Gripper hoses need holding up above a robot's wrist, so that they don't drag on the bags. You're designing the upright that does it.

It fixes to a milled vertical pad on the wrist, 56 mm wide and 116 mm high, with two M10 threads on its centre line, 16 mm from the top and 16 mm from the bottom. At the other end it carries a steel ring, 120 mm across underneath. The ring's underside is 510 mm above the pad's top, and its axis is 49 mm out from the pad's face. The robot's arms sweep past on the other side of that face, so stay outside it.

The hoses can pull with 100 N any way, at the ring or on its arm 306 mm out. The wrist stops and starts hard all day, so keep it light and stiff. It stands in damp dust. 100 a year.

A flat strip would be simplest. At the upper screw the pull has a lever of 526 mm, so it bends the post with 53 N m. In a strip of 66 by 5 mm that makes about 230 MPa beside the screw's hole, and it would whip at every stop. Folding the edges out into a channel 34 mm deep brings it down to about 20 MPa. A sideways pull on the arm twists it by only about 2°.

The post is one laser-cut blank of 5 mm S355 with two bends, 628 mm long. Its flat back lies on the pad, and the edges point away from the arms. The bends have an inner radius of 10 mm, which leaves 36 mm of flat inside for the M10 heads.

Two 11 mm holes match the pad, and two more of the same size lie near the top. The ring is welded on its square upper end, and zinc follows.

CAD program (build123d, mm):

```python
"""Hose post."""

from collections import namedtuple
from build123d import *

Holes = namedtuple("Holes", "points way d depth tapped sunk pitch", defaults=(None, None, None))
PZ = (0, 0, 1)
NZ = (0, 0, -1)


def level(points, z):
    return [(x, y, z) for x, y in points]


CLEAR = {3: 3.4, 4: 4.5, 5: 5.5, 6: 6.6, 8: 9, 10: 11, 12: 13.5, 16: 17.5, 24: 26}
POST_OUT = 180
POST_FACE = 107
POST_HOLES = Holes(level([(POST_OUT, -100), (POST_OUT, -16)], -POST_FACE), NZ, 10, 18, "blind")
POST_WIDE, POST_DEEP, POST_LOW, POST_TOP, POST_THICK = 66, 34, -118, 510, 5
POST_ROWS = [y for _, y, _ in POST_HOLES.points] + [384, 443]


def bend_radius(thick):
    return thick if thick < 5 else 2 * thick


def folded(thick, *points):
    """The section of a strip that is bent along a middle line."""
    with BuildSketch() as section:
        with BuildLine():
            FilletPolyline(*points, radius=bend_radius(thick) + thick / 2)
        trace(line_width=thick)
    return section.sketch


POST_PLAN = [(s * (POST_WIDE - POST_THICK) / 2, y) for s, y in ((-1, POST_DEEP), (-1, POST_THICK / 2), (1, POST_THICK / 2), (1, POST_DEEP))]

with BuildPart() as post:
    extrude(Pos(0, 0, POST_LOW) * folded(POST_THICK, *POST_PLAN), POST_TOP - POST_LOW, dir=PZ)
    with BuildSketch(Plane.XZ):
        with Locations(*[(0, height) for height in POST_ROWS]):
            Circle(CLEAR[POST_HOLES.d] / 2)
    extrude(amount=-POST_THICK, mode=Mode.SUBTRACT)

result = post.part
```
